Please design the upright beside the kiosk door of a dispensing machine. We need 40 a year.

It is welded between a base tube, top face 110 mm above the floor, and a head tube, underside at 2,340. Both tubes lie 20 to 60 mm behind the machine's front. Its door-side face takes ST4.8 tapping screws:
- door jamb: 42 mm behind the front, at heights 150, 500, 1,350 and 1,900
- door switch: 43 behind, at 1,665 and 1,735
- latch keeper: 48 behind, at 1,095 and 1,145
- rod keepers: 48 behind, at 178, 208, 2,032 and 2,062

A stop-cord switch goes on the rear face, on the post's middle line, at 2,022 and 2,078. Someone may pull the locked door forward with 300 N at the latch. Indoor use. The frame is coated after welding.

The post is a 2,230 mm beam that must sit flush with tubes 40 mm deep and hold a row of screws. I saw it from 30 x 40 x 2 mm S235 tube, with the 40 mm side front to back. That matches the tubes and puts the greater depth against the pull.

Taken as simply supported, 300 N at the latch gives 300 x 1,010 x 1,220 / 2,230 = 166 N m. The section modulus is about 2,880 mm³, so the stress is 58 MPa. The welded ends lower it further.

All holes are 3.8 mm pilots, so the screws cut their own threads and the post needs no nuts. The side holes go through both walls, so one jig drills them from one side. The two for the cord switch pierce the rear wall only. The sawn ends are broken by 0.3 mm; the post is too long to tumble, so this is done with a brush before welding.

The part in OpenSCAD (millimetres):

```openscad
// Kiosk post. Heights count from the floor; x = y = 0 is the post's middle line, 40 behind the machine's front, and the door is on +x.

$fn = 96;
eps = 0.01;

// The two holes of an upright pair.
function about(centre, high) = [for (s = [-1, 1]) [centre[0], centre[1] + s * high / 2]];

PILOT = 3.8; // for ST4.8 tapping screws
HEIGHT = 2400;
FACE_D = 20;
EDGE_BREAK = 0.3; // on the sawn ends; the post is too long to tumble, so they are brushed at the bench
BASE_Z = 50; // underside of the frames
POST_W = 30;
POST_D = 40;
TUBE_H = 60;
TUBE_WALL = 2;
TUBE_R = 2;
DECK_Z = BASE_Z + TUBE_H; // top of the base tubes
HEAD_Z = HEIGHT - TUBE_H; // underside of the top tubes
FIX_Y = 42; // line of the screws behind the front
FRONT_FIX_Z = [150, 500, 1350, 1900];
CORD_Z = 2050;
CORD_SWITCH_SPAN = 56;
SWITCH_SPAN = 70;
LATCH_AT = [-153, 1120];
KEEPER_FIX_Y = 48;
KEEPER_HOLES = about([KEEPER_FIX_Y, LATCH_AT[1]], 50);
ROD_KEEPERS = about([KEEPER_FIX_Y, LATCH_AT[1]], 1854);
ROD_KEEPER_HOLES = [for (keeper = ROD_KEEPERS) each about(keeper, 30)];
KIOSK_SWITCH = [FIX_Y + 1, 1700];
KIOSK_SWITCH_HOLES = about(KIOSK_SWITCH, SWITCH_SPAN);
JAMB_HOLES = [for (z = FRONT_FIX_Z) [FIX_Y, z]];

module rounded_bar(wide, deep, r, length) {
    hull()
        for (x = [-1, 1], y = [-1, 1])
            translate([x * (wide / 2 - r), y * (deep / 2 - r), 0])
                cylinder(r = r, h = length);
}

// The bar with its end edges chamfered.
module outside(length) {
    hull() {
        rounded_bar(POST_W - 2 * EDGE_BREAK, POST_D - 2 * EDGE_BREAK, TUBE_R - EDGE_BREAK, length);
        translate([0, 0, EDGE_BREAK])
            rounded_bar(POST_W, POST_D, TUBE_R, length - 2 * EDGE_BREAK);
    }
}

// Chamfer around the mouth of the bore, at z = 0.
module mouth(wide, deep) {
    flare = 2 * (EDGE_BREAK + eps);
    translate([0, 0, -eps])
        linear_extrude(EDGE_BREAK + eps, scale = [wide / (wide + flare), deep / (deep + flare)])
            square([wide + flare, deep + flare], center = true);
}

module bore(length) {
    wide = POST_W - 2 * TUBE_WALL;
    deep = POST_D - 2 * TUBE_WALL;
    translate([-wide / 2, -deep / 2, -1])
        cube([wide, deep, length + 2]);
    mouth(wide, deep);
    translate([0, 0, length])
        mirror([0, 0, 1])
            mouth(wide, deep);
}

module post(side_holes, back_z = [], z0 = BASE_Z, z1 = HEIGHT) {
    difference() {
        translate([0, 0, z0])
            difference() {
                outside(z1 - z0);
                bore(z1 - z0);
            }
        // through both side walls
        for (p = side_holes)
            translate([0, p[0], p[1]])
                rotate([0, 90, 0])
                    cylinder(d = PILOT, h = POST_W + 2, center = true);
        // through the back wall only
        for (z = back_z)
            translate([0, POST_D / 2 + 1, z])
                rotate([90, 0, 0])
                    cylinder(d = PILOT, h = TUBE_WALL + 2);
    }
}

sides = [
    for (p = concat(JAMB_HOLES, KIOSK_SWITCH_HOLES, KEEPER_HOLES, ROD_KEEPER_HOLES))
        [p[0] - FACE_D - POST_D / 2, p[1]]
];

post(sides, [for (p = about([0, CORD_Z], CORD_SWITCH_SPAN)) p[1]], DECK_Z, HEAD_Z);
```
